Each video antenna of a quadcopter screws onto a jack above the deck. This part holds the left one, leaning 25 degrees outward.

From the head-side hole of a deck post, at the deck's top (x outward, y aft):
- An M3 x 10 screw enters the post here and must reach at least 3.5 mm into it through the 3 mm deck.
- A second M3 screw comes up through the deck at (-5, -17.5) and stands 5 mm out of it.
- The jack's face is at (0, -30.5, 13). Its flange is a hexagon, 8 mm across flats and 2 mm thick, below that face; its 1/4-36 stud rises 11 mm. Under the flange a body 6 mm square reaches 10 mm below the face, and its cable leaves forward.
- A 9.5 mm washer and a 7.9 mm nut clamp it; an 8 mm spanner must reach these and the antenna's coupling, which ends 13.5 mm up the axis.
- Above that the antenna has a 9.2 mm boot. It is 150 mm long, weighs 11 g and gets knocked.

40 a year, outdoors.

The jack must not turn while the antenna is screwed on, so its hexagon sits in a pocket 8.3 mm across flats. A 2.5 mm floor above the pocket is clamped by the nut.

A long antenna levers on its plug when knocked. A ring with a 9.8 mm bore therefore surrounds the boot from 14.5 to 24 mm up the axis and takes sideways loads. Between seat and ring the holder is open, with the 5 mm web set back 10 mm from the axis to let the spanner in.

The foot is 3 mm thick, which leaves the post's screw 4 mm of thread. A boss 8 mm high takes an insert for the second screw, and the two screws together stop the holder from swinging round the post. The leaning axis, hexagon and ring are awkward to machine but simple to print in PA12 powder.

CAD program (CadQuery, mm):

```python
"""Left antenna holder. The origin is the post's screw, on the deck."""

import math

import cadquery as cq

M3 = 3
SMA = 6.35
PRINT_PLAY = 0.5  # on a width or diameter of a printed piece
PRINT_CLEAR = M3 + PRINT_PLAY
FOOT_H, LOWER_T, POST_H, UPPER_T = 4, 4, 35, 3
FLOOR_Z = FOOT_H + LOWER_T
ROOF_Z = FLOOR_Z + POST_H
DECK_Z = ROOF_Z + UPPER_T
BAY_POST = (36, 44.5)
INSERT_D, INSERT_L = 4, 4
MAST_AT, MAST_LEAN = (36, 14, 59), 25
MAST_D, MAST_L, MAST_BORE, MAST_FLOOR, MAST_TAPER = 12.6, 24, 9.8, 2.5, 0.5
SMA_FLATS, SMA_FLANGE, SMA_STUD, SMA_KEY_PLAY = 8, 2, 11, 0.3  # SMA bulkhead jack; its hexagon is keyed in the holder
SMA_SOCKET = 5.5
SMA_COUPLING = 8
ANTENNA_Z = SMA_STUD - SMA_SOCKET  # the plug seats on the stud's end; its mouth is 0.7 clear of the bulkhead nut
GUIDE_Z, SPANNER_ROOM = ANTENNA_Z + SMA_COUPLING + 1, 10  # a rigid holder is open at the nuts for an 8 mm spanner
MAST_FOOT_T, MAST_WEB = 3, 5
MAST_SCREW, MAST_BOSS_D, MAST_BOSS_H = (31, 27), 9, 8  # a second screw from under the deck

mast = cq.Plane(
    cq.Location(
        (MAST_AT[0] - BAY_POST[0], MAST_AT[1] - BAY_POST[1], MAST_AT[2] - DECK_Z),
        (0, MAST_LEAN, 0),
    )
)
screw = (MAST_SCREW[0] - BAY_POST[0], MAST_SCREW[1] - BAY_POST[1])

# the web carries the jack's seat and the guide above it
web = (
    cq.Workplane(cq.Plane(mast.origin, mast.yDir, mast.xDir))
    .polyline([
        (7, -20), (25, -20), (25, 0), (16, 18), (9, MAST_L), (5, MAST_L), (5, GUIDE_Z),
        (SPANNER_ROOM, GUIDE_Z), (SPANNER_ROOM, MAST_FLOOR),
        (5, MAST_FLOOR), (5, -SMA_FLANGE), (7, -2 * SMA_FLANGE),
    ])
    .close()
    .extrude(MAST_WEB / 2, both=True)
    .intersect(cq.Workplane().box(200, 200, 100, centered=(True, True, False)))
)

outline = (
    cq.Sketch()
    .arc((0, 0), 5, 0, 360)
    .arc(screw, 6.5, 0, 360)
    .arc((-6, -3), 4.5, 0, 360)
    .hull()
)
foot = cq.Workplane().placeSketch(outline).extrude(MAST_FOOT_T)

holder = (
    web.union(foot)
    .cut(cq.Workplane().circle(PRINT_CLEAR / 2).extrude(MAST_FOOT_T))
    .union(cq.Workplane().center(*screw).circle(MAST_BOSS_D / 2).extrude(MAST_BOSS_H))
    .cut(cq.Workplane().center(*screw).circle(INSERT_D / 2).extrude(INSERT_L + 2))
)

# seat for an SMA bulkhead jack
seat = (
    cq.Workplane(mast)
    .workplane(offset=-SMA_FLANGE)
    .circle(MAST_D / 2)
    .circle((SMA + PRINT_PLAY) / 2)
    .extrude(SMA_FLANGE + MAST_FLOOR)
)
key = (
    cq.Workplane(mast)
    .polygon(6, (SMA_FLATS + SMA_KEY_PLAY) / math.cos(math.radians(30)))
    .extrude(-SMA_FLANGE)
)
holder = holder.union(seat).cut(key)

# the guide takes knocks on the antenna off its plug
guide = cq.Workplane(
    obj=cq.Solid.makeCone(
        MAST_D / 2,
        MAST_D / 2 - MAST_TAPER,
        MAST_L - GUIDE_Z,
        pnt=mast.toWorldCoords((0, 0, GUIDE_Z)),
        dir=mast.zDir,
    )
)
bore = cq.Workplane(mast).workplane(offset=GUIDE_Z).circle(MAST_BORE / 2).extrude(MAST_L)

result = holder.union(guide).cut(bore)
```
